- Passes the drive from a pool robot's track wheel to its brush, keeping both turning the same way.
- Datum: the pin's axis and the inner face of the brush gear, measured outward; mm.
- Wheel gear: 51 teeth, module 1.5, 20°, centre 51 away, from 1.5 to 9.5.
- Brush gear: 17 teeth, centre 25.5 away, from 0 to 8. The two centre lines are 95° apart.
- Pin: steel, 8 diameter, fixed. The boss that holds it ends at −0.3. Its head, 11.5 across, lies from 7 to 8.
- The wheel's web starts at 9.5.
- 70 rpm. If the brush jams, 3.8 N m at the wheel gear puts 99 N on the teeth.
- Water and sand, never greased. 40,000 a year.

Centre distances of 51 and 25.5 mm leave one answer: 17 teeth of module 1.5. The face is 8 mm wide, level with the brush gear, and overlaps the wheel gear by 6.5 mm.

A jam is the hard case: 99 N / (6.5 × 1.5 × 0.30) is 34 MPa at the tooth's root, about half of what acetal yields at. Acetal also runs on wet steel without grease, so the gear needs no separate bush. The bore has 0.25 mm of play, for sand and swelling.

The pin's head must not reach the wheel. I hollow the outer face to 15 mm across, and the head lies in there, flush with the teeth. The hub is 6.7 mm long in a space of 7.3, which leaves 0.6 mm of end play. The hollow also evens out the walls for moulding.

CAD program (FreeCAD, mm):

```python
"""Idler gear. It runs on a steel pin, under the middle of both meshes; the pin's head lies flush in its hollow, clear of the wheel."""

import FreeCAD as App
import Part
from FreeCAD import Vector
from math import acos, cos, degrees, pi, radians, sin, tan

SIDES = (-1, 1)
UP, DOWN = Vector(0, 0, 1), Vector(0, 0, -1)
DRAFT = 0.7  # on walls, ribs and bosses
MODULE = 1.5
SMALL_TEETH = 17
FACE = 8
IDLER_PIN = 8
IDLER_BORE = 6.7


def lean(height, angle=DRAFT):
    return abs(height) * tan(radians(angle))


def rod(at, way, d, length):
    return Part.makeCylinder(d / 2, length, at, way)


def boss(tip, way, d, length, angle=DRAFT):
    """A drafted boss: d across at its tip, and wider along way, toward its root."""
    return Part.makeCone(d / 2, d / 2 + lean(length, angle), length, tip, way)


def polar(r, angle):
    return Vector(r * cos(radians(angle)), r * sin(radians(angle)), 0)


def gear_outline(teeth, less=0):
    """Involute teeth at 20 degrees with 0.3 of backlash a pair, smaller all round by less; a tooth points along x."""
    pitch = MODULE * teeth / 2
    base, tip, root = pitch * cos(radians(20)), pitch + MODULE - less, pitch - 1.25 * MODULE - less
    unroll = lambda r: tan(acos(min(base / r, 1))) - acos(min(base / r, 1))
    half = lambda r: degrees((pi * MODULE / 2 - 0.15) / (2 * pitch) + unroll(pitch) - unroll(r) - 1.1 * less / r)
    foot = max(base, root + 0.3)
    step, edges = 360 / teeth, []
    for at in (k * step for k in range(teeth)):
        rise, fall = ([polar(r, at + s * half(r)) for r in (foot, pitch, tip)] for s in SIDES)
        gap = [fall[0], polar(root, at + half(foot) + step / 20), polar(root, at + step - half(foot) - step / 20), polar(foot, at + step - half(foot))]
        edges += [Part.Arc(*rise).toShape(), Part.LineSegment(rise[2], fall[2]).toShape(), Part.Arc(*fall[::-1]).toShape()]
        edges += [Part.LineSegment(a, b).toShape() for a, b in zip(gap, gap[1:])]
    return Part.Wire(edges)


def lead_in(mouth, way, d, size=0.6):
    """The chamfer at the mouth of a hole that runs along way."""
    return Part.makeCone(d / 2 + size, d / 2 - 0.1, size + 0.1, mouth, way)


def small_gear():
    """The teeth, drafted toward their outer face and hollowed from it."""
    outlines = [gear_outline(SMALL_TEETH, lean(z, 0.6)).translated(Vector(0, 0, z)) for z in (0, FACE)]
    gear = Part.makeLoft(outlines, True, True)
    return gear.cut(boss(Vector(0, 0, 3), UP, 15, FACE, 2))


bore = IDLER_PIN + 0.25
bottom, top = Vector(0, 0, 0), Vector(0, 0, IDLER_BORE)
idler = small_gear()
idler = idler.fuse(boss(top, DOWN, IDLER_PIN + 3.8, IDLER_BORE - 2, 2))
for tool in (rod(bottom, UP, bore, IDLER_BORE), lead_in(bottom, UP, bore, 0.4), lead_in(top, DOWN, bore, 0.3)):
    idler = idler.cut(tool)

result = idler
Part.show(result)
```
